- Sits on the shaft of a small DC motor and drives a servo's gear train.
- Datum: z 0 at the end nearer the motor.
- Shaft: knurled steel, 1.5 mm over the crests, ending at z 2.5. Nothing else may hold the pinion, and it must never slip.
- Mating wheel: 50 teeth, module 0.3, 20°, shift -0.4, acetal, z 1.2 to 2.4, centres 8.85; reduction 50:9.
- 1.6 mN·m at stall, up to 15,300 rpm, reversing constantly.
- It turns in a fixed hole 4.2 mm across at the narrowest, closed 0.4 mm above the shaft's end.
- 300,000 a year; module 0.3 is the finest cutter at hand.

With nine teeth of module 0.3 there is little metal round the shaft. Shifting the teeth outward by 0.4 module lifts the roots and leaves 0.37 mm over the bore; without the shift it would be 0.25 mm. A plastic wall that thin would creep and let go of the shaft, so the pinion is free-cutting brass.

It is turned, drilled and parted off from rod, then hobbed. The bore is 1.45 mm, so it grips the knurl's crests by 0.05 mm. A mouth opening to 1.7 mm starts it straight.

The length of 2.5 mm is for grip more than for teeth: the wheel uses only 1.2 mm of it. Across the tips it measures 3.5 mm, which leaves 0.3 mm all round in the hole.

CAD program (build123d, mm):

```python
"""Motor pinion."""

from math import acos, cos, pi, radians, sin, tan
from build123d import *

MESHES = [(0.3, 9, 50, 0.4, 20), (0.3, 10, 50, 0.4, 20), (0.4, 10, 35, 0.25, 25), (0.475, 12, 34, 0.25, 25)]
PINION_LENGTH = 2.5
PINION_BORE = 1.45
PINION_MOUTH = 1.7


def down(z):
    """The plane at z, seen from below: y runs the other way."""
    return Plane((0, 0, z), x_dir=(1, 0, 0), z_dir=(0, 0, -1))


def teeth(module, count, shift, pressure_angle, backlash, phase):
    """An involute gear's outline with round roots; a tooth is centred at the angle phase."""
    angle, pitch_r = radians(pressure_angle), module * count / 2
    base_r, tip_r, root_r = pitch_r * cos(angle), pitch_r + module * (1 + shift), pitch_r - module * (1.25 - shift)
    thick = module * (pi / 2 + 2 * shift * tan(angle)) - backlash

    def half(r):
        roll = acos(min(base_r / r, 1))
        return thick / (2 * pitch_r) + tan(angle) - angle - tan(roll) + roll

    foot_r = root_r + module / 4
    start_r = max(base_r, foot_r)
    radii = [start_r + (tip_r - start_r) * (k / 4) ** 1.5 for k in range(5)]
    edges = []
    for k in range(count):
        mid, step = radians(phase) + 2 * pi * k / count, 2 * pi / count
        at = lambda r, a: Vector(r * cos(mid + a), r * sin(mid + a))
        for side in (-1, 1):
            edges.append(Edge.make_spline([at(r, side * half(r)) for r in radii]))
            if foot_r < base_r:
                edges.append(Edge.make_line(at(foot_r, side * half(base_r)), at(base_r, side * half(base_r))))
        edges.append(Edge.make_three_point_arc(at(tip_r, -half(tip_r)), at(tip_r, 0), at(tip_r, half(tip_r))))
        edges.append(Edge.make_three_point_arc(at(foot_r, half(start_r)), at(root_r, step / 2), at(foot_r, step - half(start_r))))
    face = Face(Wire(edges))
    return face if face.normal_at().Z > 0 else -face


def pinion_teeth(stage):
    """The pinion of a mesh; a tooth points along +x."""
    module, count, _, shift, pressure_angle = MESHES[stage]
    return teeth(module, count, shift, pressure_angle, 0, 0)


# Brass, pressed on the motor's knurled shaft
with BuildPart() as pinion:
    extrude(pinion_teeth(0), amount=PINION_LENGTH)
    with Locations(down(0)):
        CounterSinkHole(PINION_BORE / 2, PINION_MOUTH / 2, PINION_LENGTH, 90)

result = pinion.part
```
